Task: carry a magnetic encoder ring on the tail of a motor shaft, true to the shaft at 3,000 rpm.

All stations are from the rear face of the shaft's bearing. That bearing's inner ring, 40 mm bore and about 43 mm at its shoulder, is the front stop. The shaft is 39.98 mm across, with a 2 mm key standing 0.8 mm proud from 0 to 6 mm. A fixed plate surrounds it with a 46 mm bore from 1 to 3.5 mm, and opens to 67.5 mm beyond.

The ring is 50 mm bore, 64 mm outside and 1 mm thick. Its rear face must stand at 6.6 mm, facing the sensor. A 48 mm locknut presses at the same station and clamps the whole shaft stack through this part. Yearly quantity 800.

The ring's runout becomes angle error, so its seat and the 40 mm bore are turned in one chucking. I use 6061: light, non-magnetic beside the scale, and strong enough in compression for the locknut's clamp.

The shape is a sleeve with a disc. The sleeve is 44.5 mm outside, 0.75 mm clear of the fixed plate. The broached keyway reaches 21 mm radius and leaves 1.25 mm of wall. The disc starts at 4 mm, 0.5 mm behind the plate's recess floor, and backs the ring over its full 64 mm with 1.6 mm of metal.

The ring is glued on a 49.98 mm seat, 1 mm long. That puts the hub's end flush with the ring at 6.6 mm. The 48 mm nut bears on the hub alone, and the brittle ring is never clamped.

CAD program (CadQuery, mm):

```python
"""Motor encoder hub.

The solid's z = 0 is the rear face of the shaft's bearing, and z runs to the rear.
Names that end in _Y are stations behind the actuator's output face, where that bearing face is at 77.
"""

import cadquery as cq

SLIP = 0.02  # comes off the seat that the encoder ring is glued on
DEBURR = 0.2
EDGE = 0.3
REAR_BEARING, REAR_BEARING_Y = (40, 50, 6), 71  # 6708
KEY_W = 2
KEY_STANDS = 1
REAR_BEARING_END_Y = REAR_BEARING_Y + REAR_BEARING[2]
SCALE = (50, 64, 1)  # nonius ring, 64 pole pairs
READ_HEIGHT = 1.4  # from the ring to the sensor's board: a chip of 0.9 and a gap of 0.5, good from 0.3 to 0.7
BOARD_Y = 85
MOTOR_SCALE_Y = BOARD_Y - READ_HEIGHT - SCALE[2]
NUT_Y = MOTOR_SCALE_Y + SCALE[2]
MOTOR_SLEEVE_D, MOTOR_DISC_Y = 44.5, 81

# sleeve, disc and ring seat, bored through
hub = (
    cq.Workplane("XY")
    .circle(MOTOR_SLEEVE_D / 2)
    .extrude(MOTOR_DISC_Y - REAR_BEARING_END_Y)
    .faces(">Z")
    .workplane()
    .circle(SCALE[1] / 2)
    .extrude(MOTOR_SCALE_Y - MOTOR_DISC_Y)
    .faces(">Z")
    .workplane()
    .circle((SCALE[0] - SLIP) / 2)
    .extrude(NUT_Y - MOTOR_SCALE_Y)
    .faces(">Z")
    .workplane()
    .hole(REAR_BEARING[0])
)

# both front edges, the bore's rear edge, the seat's rear edge, the disc's front edge
hub = hub.faces("<Z").edges().chamfer(EDGE)
hub = hub.faces(">Z").edges(cq.selectors.RadiusNthSelector(0)).chamfer(EDGE)
hub = hub.faces(">Z").edges(cq.selectors.RadiusNthSelector(-1)).chamfer(DEBURR)
hub = hub.edges("%CIRCLE").edges(cq.selectors.RadiusNthSelector(-1)).edges("<Z").chamfer(DEBURR)

keyway = cq.Workplane("XY").box(
    REAR_BEARING[0] / 2 + KEY_STANDS, KEY_W, NUT_Y - REAR_BEARING_END_Y, centered=(False, True, False)
)

result = hub.cut(keyway)
```
